This cover closes the underside of a drone's nose and carries sensors. Datum: middle of its rear edge, on the seam with the upper cover; x forward, z up.

- Upper cover's outline at the seam: half-width 182.5 mm from x 0 to 82, then 120 at x 152 and 46 at x 182.
- A metal deck lies across the seam, its underside at z −1, and runs on over the rear edge. Its tabs hold M3 threads behind the walls at x 58, y ±182, z −21 and x 167, y ±83, z −11.
- A box hangs from the deck to z −23, with leads below it.
- Underneath: a level terrain radar, 76 × 70 mm, M3 at x 75, y −29 and x 19, y 29, lead at x 47; a sensor bracket, M4 at x 112, y ±16. Leads of 4 mm also pass at x 98, y 42 and x 148, y 0.
- Sensors pull with 8 N at 2.5 g.
- Rain, hosing, sun. 500 a year.

The sensors weigh little, so the cover is a plain shell: ASA for sun and spray, 2.5 mm thick, moulded in one piece. It leaves the mould downward, and its side walls lean inward by 2.5° for that.

The outline follows the upper cover, so the two meet flush at the seam. The rear wall is cut 1.5 mm lower than the seam, because the deck passes over it.

The front of the floor is 71 mm below the seam. Behind it a narrower keel goes down to 107 mm. The keel's floor is flat and level, and both the radar and the sensor bracket are screwed to it, so they share one reference. The depth also leaves room for the leads under the hanging box.

Holes of 10 and 12 mm pass the leads. Two 5 mm drains in the keel, the lowest place, let out any water. The four M3 holes in the walls are drilled after moulding; moulded in, they would need slides.

The part in CadQuery (millimetres):

```python
"""Belly. Drawn in the aircraft's coordinates: the brief's datum lies at x 336, y 0, z 541."""

from math import cos, radians, sin, tan
import cadquery as cq

SIDES = (1, -1)
CLEAR = {3: 3.4, 4: 4.5, 5: 5.5, 6: 6.6}
UP = cq.Vector(0, 0, 1)

FRAME_Z, LEVEL_STEP = 535, 35  # height of the frame's middle, and how far its front end lies above that
RAIL_W = 30
RAIL_Y = 168
RAIL_IN = RAIL_Y - RAIL_W / 2
CROSS_H = 56
COVER_WALL, COVER_HALF, COVER_R, DRAFT, SHEET = 2.5, 182.5, 6, 2.5, 2
NOSE_SEAM = FRAME_Z + LEVEL_STEP - CROSS_H / 2 - SHEET / 2
NOSE_PLAN = [(257, 0), (257, COVER_HALF), (418, COVER_HALF), (488, 120), (518, 46), (518, 0)]
BELLY_FROM, CHIN_Z, KEEL_Z, KEEL_TO = 336, 470, 434, 468
TERRAIN_X = 383
TERRAIN_RADAR = (76, 70, 30)
BRACKET_SCREWS = [(448, -16), (448, 16)]
TAB_INSET, TAB_SCREW, DRAIN_D = COVER_WALL + 2 * SHEET + 0.1, 8, 5  # the deck's edge inside the cover's outline, a tab's screw from its bend, and the drains' diameter


def plan_facets(half, lean, z):
    """The walls on a plan given by its left half, from rear to front; they close in downwards by the lean."""
    points = [cq.Vector(x, y, z) for x, y in half] + [cq.Vector(x, -y, z) for x, y in reversed(half)]
    facets = []
    for a, b in zip(points, points[1:] + points[:1]):
        out = UP.cross(b - a).normalized()
        facets.append(cq.Plane(a, b - a, out - UP * tan(radians(lean))))
    return facets


def level(z, way):
    return cq.Plane((0, 0, z), (1, 0, 0), (0, 0, way))


def faceted(facets, radius, wall=0):
    """The body inside its facets, with every outer edge rounded; with wall, the room within it."""
    core = cq.Workplane("XY").box(2000, 2000, 2000)
    for face in facets:
        beyond = cq.Workplane(face).workplane(offset=-radius).box(6000, 6000, 6000, centered=(True, True, False))
        core = core.cut(beyond)
    core = core.solids()
    return core.union(core.shell(radius - wall))


def belly_body(wall=0):
    chin = plan_facets([(BELLY_FROM, COVER_HALF), *NOSE_PLAN[2:5]], DRAFT, NOSE_SEAM)
    chin += [level(NOSE_SEAM + 20, 1), level(CHIN_Z, -1)]
    # the slopes from the side walls, at z 490, to the chin's floor, at y 160
    chin += [cq.Plane((0, s * COVER_HALF, 490), (1, 0, 0), (0, s * (490 - CHIN_Z), 160 - COVER_HALF)) for s in SIDES]
    keel = plan_facets([(BELLY_FROM + 6, 150), (400, 150), (KEEL_TO + 2, 48)], 4, CHIN_Z)
    keel += [level(500, 1), level(KEEL_Z, -1)]
    return faceted(chin, COVER_R, wall).union(faceted(keel, COVER_R, wall))


def tab_hole(edge, fraction, side, screw=TAB_SCREW):
    """The hole for the screw into a deck's tab that lies against the cover's wall, at that fraction of one edge of the plan."""
    a, b = (cq.Vector(x, side * y, NOSE_SEAM - SHEET / 2) for x, y in NOSE_PLAN[edge:edge + 2])
    out = UP.cross(b - a).normalized() * side
    at = a + (b - a) * fraction - out * TAB_INSET
    # the tab's outer face, from the end of its bend; the inside radius is one thickness
    angle = radians(90 + DRAFT)
    normal = out * sin(angle) + UP * cos(angle)
    along = out * cos(angle) - UP * sin(angle)
    origin = at + UP * (SHEET / 2 - 1.5 * SHEET) + normal * (2 * SHEET)
    return (
        cq.Workplane(cq.Plane(origin, along.cross(normal), normal))
        .workplane(offset=COVER_WALL + 0.1)
        .center(0, screw)
        .circle(CLEAR[3] / 2)
        .extrude(-(COVER_WALL + 0.2))
    )


def floor_holes(z, d, points):
    return cq.Workplane("XY", origin=(0, 0, z - 1)).pushPoints(points).circle(d / 2).extrude(COVER_WALL + 2)


above_seam = cq.Workplane("XY", origin=(400, 0, NOSE_SEAM)).box(400, 400, 50, centered=(True, True, False))
part = belly_body().cut(above_seam).cut(belly_body(COVER_WALL))

# the deck passes over the rear wall
part = part.cut(cq.Workplane("XY", origin=(BELLY_FROM, 0, NOSE_SEAM)).box(14, 2 * RAIL_IN, 3))

unit_screws = [(TERRAIN_X + i * (TERRAIN_RADAR[0] / 2 - 10), -i * (TERRAIN_RADAR[1] / 2 - 6)) for i in SIDES]
part = (
    part.cut(floor_holes(KEEL_Z, CLEAR[3], unit_screws))
    .cut(floor_holes(KEEL_Z, 10, [(TERRAIN_X, 0)]))
    .cut(floor_holes(KEEL_Z, CLEAR[4], BRACKET_SCREWS))
    .cut(floor_holes(KEEL_Z, 12, [(434, 42)]))
    .cut(floor_holes(CHIN_Z, 10, [(484, 0)]))
    .cut(floor_holes(KEEL_Z, DRAIN_D, [(354, s * 130) for s in SIDES]))
)
for s in SIDES:
    part = part.cut(tab_hole(1, 0.85, s, 18)).cut(tab_hole(3, 0.5, s))

result = part
```
